- Closes one end of a pump's steel floor tray, so that the first 0.2 L of leaked water stays inside.
- Datum: middle of the tray's underside, at its end.
- The tray is 434 long and 225.2 wide outside, with bends of 8 outer radius along both lower edges. Its floor's upper face is 4 above the datum and 217 wide.
- The pump's exhaust passes over this end. Its axis is 10 to the rear and 27 up. It is 36 across from 4 inside the tray's end to 6 outside, and sways with the pump on rubber mounts.
- The cabinet's end wall stands 6 beyond the tray's end.
- We need 1,000 a year. The joint to the tray must be watertight.

Water height and exhaust clearance compete here, as the exhaust's underside is only 27 - 18 = 9 above the datum. A straight kerb 10 high would strike it.

The kerb is therefore a strip 10 high with a round hollow of 20 radius, on the exhaust's own axis. That leaves 2 mm all round for sway. The hollow's lowest point is 7 up, or 3 above the tray's floor, and 434 x 217 x 3 mm gives 0.28 L. That is enough for 0.2 L with fittings standing in the water, but only while the tray is level. Each 1 mm of fall toward this end costs 434 x 217 x 0.5 mm, or 0.05 L, so the pump must be levelled on its feet. Beside the hollow the edge is 6 above the floor.

The lower corners are rounded to 8 like the tray's bends, so the weld follows an even seam with no gap to fill.

It is laser-cut flat from 2 mm S235, which welds readily to the steel tray and uses 2 of the 6 mm before the end wall. Paint follows after welding.

The part in FreeCAD (millimetres):

```python
"""Exhaust kerb, drawn lying flat from the datum: x is to the front, y is up, and z points away from the tray."""

import FreeCAD as App
import Part
from FreeCAD import Vector

WIDTH = 230
FRAME_T = 2
INNER_Y = WIDTH / 2 - FRAME_T
BASE_T = 4
BASE_R = 4
BASE_Z = 17
BASE_PLAY = 0.4  # a side, inside the end frames: for two coats and the bends' scatter
BASE_Y = INNER_Y - BASE_PLAY
KERB_H, KERB_T, KERB_PLAY = 10, 2, 2  # kerbs across the ends and round the wheels make the base a drip tray
PUMP_Y = 10
EXHAUST_Z = 44
WAIST_D = 36


def make_end_kerb():  # seal-welded across the base's end
    kerb = Part.makeBox(2 * BASE_Y, KERB_H, KERB_T, Vector(-BASE_Y, 0, 0))
    corners = [
        e for e in kerb.Edges
        if abs(e.CenterOfMass.y) < 1e-6 and abs(e.CenterOfMass.z - KERB_T / 2) < 1e-6
    ]
    return kerb.makeFillet(BASE_R + BASE_T, corners)


exhaust = Part.makeCylinder(
    WAIST_D / 2 + KERB_PLAY, KERB_T + 2, Vector(-PUMP_Y, EXHAUST_Z - BASE_Z, -1)
)

result = make_end_kerb().cut(exhaust)
Part.show(result)
```
